The mower's control panel needs a dark frame that holds the display's cover glass and surrounds three keys. It gets finger pressure, rain and sun.

Take the middle key as datum; "ahead" is toward the nose.
- **Recess in the top cover:** 1.5 mm deep, from 56.2 ahead to 22.2 behind; 92.4 wide in front, 84.4 behind, corner radius 6.2. The part is bonded to its floor, which is open under the glass (63 x 29) and the mat (60.6 x 18.6). A dimple 4 across and 0.6 deep lies 49 ahead.
- **Cover glass:** 61 x 27 x 1, centred 28 ahead, to be bonded flush with the part's face. The display must show through.
- **Keys:** three, 9 in diameter, 21 apart across the mower. They belong to a rubber mat, 60 x 18, bonded to the part's underside, and rise 2.5 above the recess's floor.

Yearly need: 60,000.

The glass needs a ledge under it and a face level with it, so thickness is the first choice. At 2 mm the frame gives the 1 mm glass a seat 1 mm deep and leaves a ledge 1 mm thick. The frame then stands 0.5 mm above the cover, and the keys another 0.5 mm above the frame.

A ledge that thin must not crack under a thumb, so the part is moulded in polycarbonate. The grade must be UV-stabilised, since plain polycarbonate turns brittle in the sun. The seat has 0.15 mm of play round the glass. Its window is 57 x 23, which leaves about 2 mm of bonding width all round.

The key holes are 9.5 mm, a quarter of a millimetre clear of each key. The outline has 0.2 mm of play in its recess, and a 0.5 mm chamfer breaks the proud edge.

The gate sits on the back, over the cover's dimple. Its stub needs no trimming flush, and the visible face carries no mark.

The part in build123d (millimetres):

```python
"""Panel lens. The dark panel round the three keys; the display's glass is bonded on a ledge in it.
The middle key lies at (0, -163), the nose toward -y; the recess's floor is at z = 1.5, and z points up out of the cover."""

import math
from build123d import *

PLINTH_H = 3
PANEL_PLAN = [(46, -219, 6), (42, -141, 6)]
SCREEN_W, SCREEN_L, SCREEN_Y = 61, 27, -191
GLASS_T, GLASS_LEDGE = 1, 2
KEYS = [(21 * k, -163) for k in (-1, 0, 1)]
KEY_D = 9


def lean(degrees):
    return math.tan(math.radians(degrees))


def pairs(points):
    """The points on the left side and their twins on the right; a half outline becomes a whole one."""
    return [*points, *[(-p[0], *p[1:]) for p in points[::-1]]]


def oblong(w, l, r=0, x=0, y=0):
    return [(x + a * w / 2, y + b * l / 2, r) for a, b in ((1, -1), (1, 1), (-1, 1), (-1, -1))]


def outline(corners, z, grow=0):
    """A closed outline at height z through corners (x, y, radius), counter-clockwise, moved outward by grow."""
    points, turns = [Vector(c[0], c[1], z) for c in corners], []
    for k, p in enumerate(points):
        a, b = (p - points[k - 1]).normalized(), (points[(k + 1) % len(points)] - p).normalized()
        p += Vector(a.Y + b.Y, -a.X - b.X, 0) * (grow / (1 + a.dot(b)))
        r = corners[k][2] if len(corners[k]) > 2 else 0
        if r:
            r, half = max(r + math.copysign(1, a.cross(b).Z) * grow, 0.2), math.acos(a.dot(b)) / 2
            turns.append((p - a * r * math.tan(half), p + (b - a).normalized() * (r / math.cos(half) - r), p + b * r * math.tan(half)))
        else:
            turns.append((p,))
    edges = []
    for turn, following in zip(turns, turns[1:] + turns[:1]):
        edges += [Edge.make_three_point_arc(*turn)] if len(turn) > 1 else []
        edges += [Edge.make_line(turn[-1], following[0])] if (turn[-1] - following[0]).length > 1e-5 else []
    return Wire(edges)


def prism(corners, z0, z1, draft=0, grow=0):
    """The outline at z0, carried to z1; it narrows on the way by the draft."""
    if not draft:
        return Solid.extrude(Face(outline(corners, z0, grow)), (0, 0, z1 - z0))
    return Solid.make_loft([outline(corners, z0, grow), outline(corners, z1, grow - abs(z1 - z0) * lean(draft))], ruled=True)


def peg(at, d, z0, z1, draft=0):
    """A round of diameter d at z0, carried to z1; it narrows on the way by the draft."""
    plane, h = Plane((at[0], at[1], z0), x_dir=(1, 0, 0), z_dir=(0, 0, z1 - z0)), abs(z1 - z0)
    return Solid.make_cone(d / 2, d / 2 - h * lean(draft), h, plane) if draft else Solid.make_cylinder(d / 2, h, plane)


low = PLINTH_H - 1.5
with BuildPart() as p:
    add(prism(pairs(PANEL_PLAN), low, low + 2))
    chamfer(p.edges().group_by(Axis.Z)[-1], 0.5)
    screen = oblong(SCREEN_W, SCREEN_L, y=SCREEN_Y)
    add([prism(screen, low + 2 - GLASS_T, 5, 0, 0.15), prism(screen, 0, 5, 0, -GLASS_LEDGE), *[peg(at, KEY_D + 0.5, 0, 5) for at in KEYS]], mode=Mode.SUBTRACT)

result = p.part
```
